- Knee pin on the crank side of a scissor jack. Two arms turn on it, and the lead screw passes through it at right angles, turning freely.
- Datum: the jack's middle plane. The outer arm's walls have their outer faces at ±21.0 mm, the inner arm's at ±18 mm; all are 2.66 mm thick.
- Holes: 22 mm in three walls, 16.2 mm in the outer wall at one end.
- Screw: 11.85 mm shank, 11.95 mm over its thread, which must pass through at assembly.
- Outward side: a thrust seat 28 mm across, with a trough of 10.9 mm radius. Inward side: a collar 15.9 mm across, its flat face 10.7 mm from the pin's axis.
- Screw pull: 20.5 kN. Arm force: up to 12 kN.
- Nothing can be formed at assembly once it's hardened.
- 200,000 a year.

The cross hole governs this pin. At 20.5 kN the arms' walls and the seat bend it with about 10.25 kN x 10.1 mm = 104 N m, just where the 12.3 mm hole leaves 4.75 mm on either side. That is about 450 MPa, so it's boron steel, hardened to 34 HRC, phosphated and greased.

It's cold headed with a 27 mm head, a 21.8 mm body and a 16 mm journal, and drilled afterwards. The far wall turns on the journal, between the step and a DIN 471 circlip, with 0.15 mm of float each way. That holds the pin both ways with no forming after hardening. The head stands 0.3 mm clear of its wall.

Outside, the round body beds straight into the seat's trough and needs no machining. Inside, a spot face 16.5 mm across and 0.5 mm deep gives the collar a flat to push on. The journal's tip is rounded, to lead it through the walls, and hollow.

The part in OpenSCAD (millimetres):

```openscad
// Plain trunnion.

$fn = 96;
eps = 0.01;

THICK = 2.66; // 12 gauge, the arms' walls
PLAY = 0.3; // between walls that turn on each other
PIN_PLAY = 0.2; // off every pivot pin
UPPER_W = 36;
HEAD_R = 1;
KNEE_HOLE = 22;
PIN_HEAD = [27, 4];
PIN_HOLLOW = [8, 6];
PIN_TIP = 27.5;
PIN_TIP_R = 3;
// the flat that a collar bears on, and its countersink
SPOT_D = 16.5;
SPOT_DEPTH = 0.5;
SINK_D = 12.4;
JOURNAL_D = 16;
CLIP_GROOVE = [15.2, 1.1];
SHANK_HOLE = 12.3;
KNEE_W = UPPER_W + 2 * (PLAY + THICK);
PIN_D = KNEE_HOLE - PIN_PLAY;
PIN_SHOULDER = KNEE_W / 2 + PLAY;
CLIP_Z = (KNEE_W + PLAY) / 2;
SPOT_X = PIN_D / 2 - SPOT_DEPTH;

module head_profile() {
    flat_r = PIN_HEAD[0] / 2 - HEAD_R;
    translate([0, PIN_SHOULDER])
        hull() {
            square([flat_r, PIN_HEAD[1]]);
            for (z = [HEAD_R, PIN_HEAD[1] - HEAD_R])
                translate([flat_r, z]) circle(r = HEAD_R);
        }
}

module body_profile() {
    length = KNEE_W - THICK + PLAY / 2;
    translate([0, PIN_SHOULDER - length])
        square([PIN_D / 2, length + eps]);
}

module journal_profile() {
    flat_r = JOURNAL_D / 2 - PIN_TIP_R;
    translate([0, -PIN_TIP])
        difference() {
            hull() {
                square([flat_r, PIN_TIP]);
                translate([flat_r, PIN_TIP_R]) circle(r = PIN_TIP_R);
                translate([0, PIN_TIP_R])
                    square([JOURNAL_D / 2, PIN_TIP - PIN_TIP_R]);
            }
            translate([-eps, -eps])
                square([PIN_HOLLOW[0] / 2 + eps, PIN_HOLLOW[1] + eps]);
        }
}

// The headed pin, before it is grooved, drilled and spot faced. The outer arm's
// far wall turns between its step and its circlip, and holds it both ways.
module trunnion() {
    rotate_extrude() {
        head_profile();
        body_profile();
        journal_profile();
    }
}

bore = SHANK_HOLE;

module groove() {
    translate([0, 0, -CLIP_Z - CLIP_GROOVE[1]])
        difference() {
            cylinder(d = PIN_D, h = CLIP_GROOVE[1]);
            translate([0, 0, -eps])
                cylinder(d = CLIP_GROOVE[0], h = CLIP_GROOVE[1] + 2 * eps);
        }
}

module spot() {
    translate([-SPOT_X, 0, 0])
        rotate([0, -90, 0])
            cylinder(d = SPOT_D, h = PIN_D);
}

module countersunk_bore() {
    translate([-SPOT_X - eps, 0, 0])
        rotate([0, 90, 0]) {
            cylinder(d = bore, h = PIN_D + eps);
            cylinder(r1 = SINK_D / 2 + eps, r2 = 0, h = SINK_D / 2 + eps);
        }
}

difference() {
    trunnion();
    groove();
    spot();
    countersunk_bore();
}
```
